This piece ends a robot's forearm and carries its wrist. The forearm is a tube, 75 mm outside and 70 inside, that stops 10 mm before the plane z = 0 where the wrist's collar butts.

The collar is a ring 8 mm long, from z = 0 to 8, with a 64 mm bore and 72.4 mm outside. Eight M3 countersunk screws come through it radially at z = 3.9. They stand every 45° from 22.5°, except that the last is at 331.5°, so that the wrist fits one way only. A rubber ring 8.2 mm wide lies on the collar; its edge needs a shoulder at z = −0.2, outside the collar.

Wires pass through and need 45 mm. A collision can bend the connection with 55 N m. The screws must be true to the forearm's other end. 4,000 a year.

The collar slides over, so this end is a spigot: 63.96 mm in the 64 mm bore, 8 mm long. I turn it in 6061-T6 from a ring of thick tube.

Bending of 55 N m puts about 2 × 55,000 / (8 × 32) = 430 N on the worst screw. The spigot's wall is 5 mm, so each M3 has 5 mm of thread, and the bore is still 54 mm for the wires.

The collar butts on a narrow face at z = 0. Outside it the shoulder steps back by 0.2 mm, which gives the rubber ring its full width.

Toward the tube the bore opens to 66 mm. A second spigot, 69.7 mm across and 5 mm long, centres the tube and backs a laser weld at z = −10. The screw holes are drilled after welding, set from the forearm's other end, so that the weld can't twist them out of line.

CAD program (CadQuery, mm):

```python
"""Forearm spigot end."""

import cadquery as cq

COLLAR_R = 36.2
SPIGOT_R = 32
SPIGOT = 8
COLLAR_SCREWS, COLLAR_SCREW_AT, COLLAR_GAP = 8, 3.9, 0.5  # screws from the collar's end; gap to the housing that turns beside it
COLLAR_KEY = 6  # one screw stands so many degrees out of the pattern, so that a collar fits one way only
SLIP = 0.02
WEAR_PROUD = 0.3
FOREARM_R = 37.5
FOREARM_WALL = 2.5
WRIST_SEAM = 10
BACKING, BACKING_WALL, BACKING_PLAY = 5, 2, 0.15  # the spigot that centres a tube and backs its weld


def spaced(count, start=0):
    return [start + 360 * k / count for k in range(count)]


def spigot_end_section():
    """The forearm's wrist end, with its shoulder at z = 0; outside it a step back of 0.2 gives the rubber ring its 8.2 mm."""
    bore, backing, step = SPIGOT_R - 5, FOREARM_R - FOREARM_WALL - BACKING_PLAY, WEAR_PROUD - COLLAR_GAP
    inner, end = FOREARM_R - FOREARM_WALL - BACKING_WALL, -WRIST_SEAM - BACKING
    spigot = SPIGOT_R - SLIP
    return [
        (inner, end),
        (backing - 0.5, end), (backing, end + 0.5),
        (backing, -WRIST_SEAM),
        (FOREARM_R, -WRIST_SEAM),
        (FOREARM_R, step - 0.3), (FOREARM_R - 0.3, step),
        (COLLAR_R - 0.3, step),
        (COLLAR_R - 0.5, 0),
        (spigot, 0),
        (spigot, SPIGOT - 0.5), (spigot - 0.5, SPIGOT),
        (bore + 0.8, SPIGOT), (bore, SPIGOT - 0.8),
        (bore, -1),
        (inner, -WRIST_SEAM),
    ]


end = cq.Workplane("XZ").polyline(spigot_end_section()).close().revolve(360, (0, 0, 0), (0, 1, 0))

screw_hole = cq.Workplane("YZ", origin=(SPIGOT_R, 0, COLLAR_SCREW_AT)).circle(1.5).extrude(-8)
first, *others = spaced(COLLAR_SCREWS, 180 / COLLAR_SCREWS)
for angle in [first + COLLAR_KEY, *others]:
    end = end.cut(screw_hole.rotate((0, 0, 0), (0, 0, 1), -angle))

result = end
```
